- Upper cover of a drone's nose: keeps rain off the electronics. 20,000 a year.
- Datum: x from the centre line, y forward from the craft's middle, z up from the arms' plane.
- Frame beams: tops at z = 42, with M3 threads at x ±194, y 184.
- Sensor turret: 114 mm round at y 325, lenses to radius 58, with a cable duct behind. A rubber seal round it, 4 mm high from z = 82, fills the gap to the deck.
- Antenna caps: 41 mm, at x ±170, y 222, feet at z = 88.
- Battery: front at y 167. Its shoulders overhang at z = 77.5 and its 98 x 46 mm plug, at y 226, at z = 54. Rubber guards on the two front corners above the plug reach x ±53 and y 253, and down to z = 74.
- Contact base under the plug: 100 x 46 mm, with an 8 mm foam ring on its flange at z = 40.
- Belly cover: meets it below, with two tapping screws per cheek.
- Scanner on the left cheek, as seen from the front: two M4 screws 40 mm apart, and a cable.
- Sun, rain, rotor wash.

It carries no flight loads but must shrug off knocks, so it is a thin shell: UV-stabilised PC-ABS, injection moulded, 2.4 mm thick. Plain PC-ABS yellows and turns brittle in the sun, and would then crack at a knock. All that faces up is shaped to leave one mould half without slides. The holes in the slanting cheeks are drilled afterwards.

The deck lies at z = 85. Toward the battery it steps down twice: a scoop at z = 73 clears the shoulders by 4.5 mm, and a well at z = 48 clears the plug by 6 mm. The well's front wall clears the rubber guards by 0.6 mm. The well's floor has a 101 x 47 mm opening for the contact base, and its underside squeezes the foam from 8 to 5.6 mm.

The turret's opening is 119 mm across, so its lenses pass. An upstand 3 mm above the deck turns water away from it, and the turret's rubber seal closes the 2.5 mm gap that is left. The antenna caps come up through bosses 8 mm above the deck for the same reason.

Two pillars reach down to the beams at the M3 threads, so the screws do not bend the shell.

The part in CadQuery (millimetres):

```python
"""Nose cover, of UV-stabilised PC-ABS. The nose points to -y, the arms' plane is z = 710, and right (+x) and left are as seen from the front."""

import math
import cadquery as cq
from cadquery import Vector


def tan(degrees):
    return math.tan(math.radians(degrees))


def about_y(points):
    """Half an outline, completed by its mirror image in the y axis."""
    return [*points, *[(-x, y) for x, y in reversed(points) if x]]


ARM_Z = 710  # plane of the arm tubes
MOTOR_XY = 824  # each motor axis from the middle, in x and in y
CLEARANCE = {3: 3.4, 4: 4.5, 5: 5.5, 6: 6.6, 8: 9, 10: 11}  # ISO 273 medium
DRILL_POINT = 0.3  # height of a 118 degree point, in diameters
ROOT_R = 1.2  # inside corners of the mouldings, about half a wall
SHUT_OFF = 5  # lean of the steps in a parting line
UP, DOWN = Vector(0, 0, 1), Vector(0, 0, -1)
BOTH = (1, -1)
FRONT_ROOT = Vector(208, -282)  # middle of the right side beam's front end face
FRONT_ARM = Vector(MOTOR_XY, -MOTOR_XY) - FRONT_ROOT
EAR_X = 138
ROOT_FACE = 43
SIDE_HALF = 42.4
SIDE_DRAFT = 0.6
ANTENNA = Vector(170, -222)
COVER_CORNER, COVER_CORNER_Z = Vector(194, -184), 761
DECK_Z, KEEL_Z, NOSE_REAR, NOSE_WALL = 795, 618, -174, 2.4
BROW, TIP, CHIN = Vector(78, -390, DECK_Z), Vector(52, -446, 724), Vector(58, -420, KEEL_Z)
SHOULDER, CHEEK_REAR, CHEEK_LEAN = Vector(212, -390, 758), Vector(176, -319, 724), 7
JAW, JAW_REAR, BILGE = Vector(86, -428, 650), Vector(184, -322, 668), Vector(124, -300, KEEL_Z)
COVER_FOOT, BELLY_TOP = ARM_Z + SIDE_HALF + 0.5, ARM_Z - SIDE_HALF - 1
DECK_PLAN = about_y([(200, -500), (200, -330), (158, -290), (168, -262), (201, -243), (204, NOSE_REAR)])
TURRET_Y = -325
TURRET_D = 114
TURRET_GAP = 2.5
ANTENNA_D = 41
ANTENNA_BOSS = 803
CONNECTOR_Y = -226
WELL_Z = 758
SCOOP_Z = 783


def outline(points, r=0, z=0):
    """A polygon at a level, its corners rounded, ready to extrude."""
    face = cq.Face.makeFromWires(cq.Wire.makePolygon([Vector(x, y, z) for x, y in points], close=True))
    if r:
        face = face.fillet2D(r, face.Vertices())
    return cq.Workplane("XY").add(face.outerWire()).toPending()


def oblong(x0, x1, y0, y1, r=0, z=0):
    return outline([(x0, y0), (x1, y0), (x1, y1), (x0, y1)], r, z)


def pin(at, d, length, along=UP, draft=0):
    """A round solid, d across at its root, that narrows by its draft."""
    if draft:
        return cq.Solid.makeCone(d / 2, d / 2 - length * tan(draft), length, at, along)
    return cq.Solid.makeCylinder(d / 2, length, at, along)


def block(x0, x1, y0, y1, z0, z1):
    return cq.Workplane("XY").box(x1 - x0, y1 - y0, z1 - z0, centered=False).translate((x0, y0, z0))


def sunk(plan, depth, draft):
    """An outline drawn down, narrowing by its draft."""
    rim = plan.val()
    floor = rim.offset2D(-depth * tan(draft), "intersection")[0].translate(DOWN * depth)
    return cq.Solid.makeLoft([rim, floor])


def inside_corners(solid):
    """The edges along which two faces meet in a notch."""
    notches = []
    for edge in solid.Edges():
        faces = edge.ancestors(solid, "Face").Faces()
        if len(faces) == 2:
            middle = edge.positionAt(0.5)
            a, b = [face.normalAt(middle) for face in faces]
            # beside a notch there is material, beside an outside corner there is none
            if a.cross(b).Length > 0.5 and solid.isInside(middle + (a - b) * 0.05):
                notches.append(edge)
    return notches


def drill(plane, at, d, depth):
    """A drilled hole into a plane; depth is that of its full diameter."""
    section = cq.Plane(plane.toWorldCoords(at), plane.xDir, plane.yDir)  # its y runs down the hole
    side = [(0, 0), (d / 2, 0), (d / 2, depth), (0, depth + DRILL_POINT * d)]
    return cq.Workplane(section).polyline(side).close().revolve(360, (0, 0, 0), (0, 1, 0))


# x runs out along the arm
ROOT_PLANE = cq.Plane(FRONT_ROOT, FRONT_ARM, UP)


def flange_z(x):
    """Half the side beam's height, which falls off outward by the draft."""
    return SIDE_HALF - (x - EAR_X) * tan(SIDE_DRAFT)


def flip(v, hand=-1):
    return Vector(hand * v.x, v.y, v.z)


def facet(a, b, c):
    """The plane through three corners, facing away from the middle of the nose."""
    normal = (b - a).cross(c - a)
    return cq.Plane(a, normal=normal if normal.dot(a - Vector(0, -280, 700)) > 0 else -normal)


def with_mirror(*planes):
    return [*planes, *[cq.Plane(flip(p.origin), normal=flip(p.zDir)) for p in planes if abs(p.zDir.x) > 0.01]]


SIDEWAYS, AFT = Vector(1, 0, 0), Vector(0, 1, 0)
CHEEK_RUN = (CHEEK_REAR - TIP).normalized()
CHEEK_PLANE = cq.Plane(TIP, CHEEK_RUN, CHEEK_RUN.cross(UP) + UP * tan(CHEEK_LEAN))
UPPER_FACETS = with_mirror(
    cq.Plane((0, 0, DECK_Z), normal=UP),
    facet(BROW, TIP, TIP + SIDEWAYS),
    facet(BROW, SHOULDER, SHOULDER + AFT),
    CHEEK_PLANE,
)
LOWER_FACETS = with_mirror(
    cq.Plane((0, 0, KEEL_Z), normal=DOWN),
    facet(TIP, CHIN, CHIN + SIDEWAYS),
    facet(CHIN, JAW, JAW_REAR),
    facet(BILGE, JAW_REAR, JAW_REAR + AFT),
)


def faceted(planes, inset=0):
    """What lies behind all the planes."""
    solid = block(-320, 320, -560, -100, 520, 900)
    for plane in planes:
        behind = cq.Workplane(plane).workplane(offset=-inset).rect(3000, 3000).extrude(-1500)
        solid = solid.intersect(behind)
    return solid


def on_cheek(along, up, hand=1):
    """A frame on the right (1) or left (-1) cheek, z outward."""
    at = CHEEK_PLANE.toWorldCoords((along, up))
    return cq.Plane(flip(at, hand), flip(CHEEK_RUN, hand), flip(CHEEK_PLANE.zDir, hand))


CHEEK_SCREWS = [on_cheek(along, up, hand) for hand in BOTH for along, up in ((52, -56), (164, -44))]
SCANNER = on_cheek(132, -12, -1)
SCANNER_SCREWS = [(-20, 0), (20, 0)]
NOSE_HOLES = [
    *[(plane, (0, 0), 3.2, 4) for plane in CHEEK_SCREWS],
    (SCANNER, (0, 0), 12, 4),
    *[(SCANNER, at, CLEARANCE[4], 4) for at in SCANNER_SCREWS],
]


def turret_plan(grow, z):
    """A circle with the cable duct on its back."""
    duct_plan = about_y([(42 + grow, TURRET_Y + 20), (20 + grow / 2, TURRET_Y + 65 + grow)])
    duct = cq.Face.makeFromWires(outline(duct_plan, 9, z).val())
    ring = cq.Face.makeFromWires(cq.Wire.makeCircle(TURRET_D / 2 + grow, Vector(0, TURRET_Y, z), UP))
    return ring.fuse(duct).clean().Faces()[0].outerWire()


def deck_hollows(grow):
    """The connector's well and the scoop that the battery's shoulders lie in."""
    well = oblong(-57 - grow, 57 + grow, -254 - grow, -100, 9 + grow, DECK_Z + 1)
    scoop = outline(about_y([(50 + grow, -226 - grow / 2), (176 + 1.6 * grow, -130)]), 0, DECK_Z + 1)
    return [sunk(well, DECK_Z + 1 - WELL_Z + grow, 2), sunk(scoop, DECK_Z + 1 - SCOOP_Z + grow, 3)]


def nose_form(inset):
    """The upper cover's outside (or inside) as a solid that runs on downward."""
    fence = outline(DECK_PLAN, 5, COVER_FOOT - 4)
    if inset:
        fence = fence.offset2D(-inset)
    fence = fence.extrude(60, taper=2).union(block(-300, 300, -560, NOSE_REAR - inset, 500, COVER_FOOT - 4))
    form = (
        faceted(UPPER_FACETS, inset)
        .edges()
        .filter(lambda e: e.Center().z > 560 and abs(e.Center().x) < 300 and e.Center().y < -110)
        .fillet(6 - inset)
        .intersect(fence)
    )
    for s in BOTH:
        foot = Vector(s * ANTENNA.x, ANTENNA.y, COVER_FOOT)
        form = form.union(pin(foot, 58 - 2 * inset, ANTENNA_BOSS - inset - COVER_FOOT, draft=3))
    if not inset:
        # turns water away from the turret
        rims = [turret_plan(TURRET_GAP + grow, DECK_Z + z) for grow, z in ((6.5, -2.2), (2, 3))]
        form = form.union(cq.Solid.makeLoft(rims, True))
    for hollow in deck_hollows(inset):
        form = form.cut(hollow)
    return form


def rear_lip():
    """Where the cover's rear wall reaches down between the side beams."""
    return sunk(oblong(2 - EAR_X, EAR_X - 2, NOSE_REAR - 5, 0, 0, COVER_FOOT), 3.9, SHUT_OFF)


def beam_room():
    """Where the side beams pass through the nose."""
    beam = [ROOT_PLANE.toWorldCoords((x, -ROOT_FACE - 1)).toTuple()[:2] for x in (-20, 60)]
    plan = about_y([*beam, (300, -100)])
    return outline(plan, 0, BELLY_TOP).extrude(COVER_FOOT - BELLY_TOP, taper=0.6).cut(rear_lip())


def deck_openings():
    turret = cq.Workplane("XY").add(turret_plan(TURRET_GAP, DECK_Z - 5)).toPending().extrude(9, taper=0.6)
    antennas = [pin(Vector(s * ANTENNA.x, ANTENNA.y, ANTENNA_BOSS - 4), ANTENNA_D + 1.2, 5) for s in BOTH]
    connector = oblong(-50.5, 50.5, CONNECTOR_Y - 23.5, CONNECTOR_Y + 23.5, 18, WELL_Z - 4).extrude(5)
    return [turret, *antennas, connector]


cover = (
    nose_form(0)
    .intersect(faceted(LOWER_FACETS))
    .cut(nose_form(NOSE_WALL))
    .cut(beam_room())
    .cut(block(-300, 300, -300, -100, 500, COVER_FOOT - 4))
)

notches = []
for edge in inside_corners(cover.solids().val()):
    middle = edge.positionAt(0.5)
    if -305 <= middle.y <= 0 and middle.z > COVER_FOOT + 1 and abs(middle.z - DECK_Z) > 2:
        notches.append(edge)
cover = cover.newObject(notches).fillet(ROOT_R)

for s in BOTH:
    at, foot = Vector(s * COVER_CORNER.x, COVER_CORNER.y, COVER_CORNER_Z), ARM_Z + flange_z(COVER_CORNER.x - 4.2)
    cover = (
        cover.union(pin(at + UP, 8.4, COVER_CORNER_Z + 1 - foot, DOWN, 1))
        .cut(pin(at, 6.6, 6))
        .cut(pin(at, CLEARANCE[3], 12, DOWN))
    )

for opening in deck_openings():
    cover = cover.cut(opening)
for hole in NOSE_HOLES:
    cover = cover.cut(drill(*hole))

result = cover
```
